A lamp that lifts off a sewer crawler needs a plug that brings five thin wires across, dry at 1 bar of water. The datum is the top of the mount, up positive. The mount has an 18 mm seat, with a contact disc at −4.5; the disc has ring pads, which the pins meet at any turn. A saddle plate, 5.5 mm thick, lies on top; its hole is 18.3 mm, opened to 20.3 mm above height 2. The lamp's flat underside rests on the saddle and has a 10 mm port, which opens into the lamp's round chamber 4.5 mm up. A contact block, 13 mm across and 4 mm long, has spring pins that reach 0.5 mm down to the disc. Saddle and lamp are screwed together, and 300 sets are built a year.

Two round seats in line call for a turned piece, and 6061 bar, anodised, is enough for the small load. Each end has its own O-ring of 1 mm cord in a 0.73 mm deep groove; with 0.02 mm of play to the seat, that leaves the cord 0.75 mm, a squeeze of 25 %.

The lower spigot fits the 18 mm seat and ends 4 mm down, so that the pins bridge the last 0.5 mm. A 20 mm collar lies in the saddle's step, from 2 to 5.5 mm. The lamp's underside traps it there, so the stem needs no screw and comes away with the lamp. The upper spigot enters the 10 mm port by 4.3 mm.

A 13 mm pocket takes the contact block. Above it a 6 mm bore passes the wires, with a 2 mm cone at its foot that leads them in. Behind the grooves the walls are still 1.75 and 1.25 mm.

The model, in CadQuery:

```python
"""Lamp stem."""

import cadquery as cq

FINE_GLAND_H = 0.75
FIT = 0.04
SADDLE_T = 5.5
STEM_SEAT, STEM_DEPTH, STEM_COLLAR, STEM_LEDGE, LAMP_PORT = 18, 4, 20, 2, 10
LAMP_PLUG = (13, 4)


def gland(d, z, width, depth):
    """Rows of an O-ring groove in a spigot, with its middle at z."""
    root = round(2 * d) / 2 - 2 * depth
    return [(d, z - width / 2), (root, z - width / 2), (root, z + width / 2), (d, z + width / 2)]


STEM_RING_Z, STEM_TOP = (-2.2, SADDLE_T + 2.2), SADDLE_T + 4.3
seat_d, port_d, bore_d = STEM_SEAT - FIT, LAMP_PORT - FIT, 6
plug_top = LAMP_PLUG[1] - STEM_DEPTH

# Rows of (diameter, z): up the outside, down the bore
outer = [
    (seat_d - 2 * 0.4, -STEM_DEPTH),
    (seat_d, -STEM_DEPTH + 0.4),
    *gland(seat_d, STEM_RING_Z[0], 1.5, FINE_GLAND_H),
    (seat_d, STEM_LEDGE),
    (STEM_COLLAR, STEM_LEDGE),
    (STEM_COLLAR, SADDLE_T),
    (port_d, SADDLE_T),
    *gland(port_d, STEM_RING_Z[1], 1.5, FINE_GLAND_H),
    (port_d, STEM_TOP - 0.3),
    (port_d - 2 * 0.3, STEM_TOP),
]
inner = [
    (bore_d + 2 * 0.6, STEM_TOP),
    (bore_d, STEM_TOP - 0.6),
    (bore_d, plug_top + 2),
    (bore_d + 2 * 2, plug_top),
    (LAMP_PLUG[0], plug_top),
    (LAMP_PLUG[0], -STEM_DEPTH),
]

result = (
    cq.Workplane("XZ")
    .polyline([(d / 2, z) for d, z in outer + inner])
    .close()
    .revolve(360, (0, 0), (0, 1))
)
```
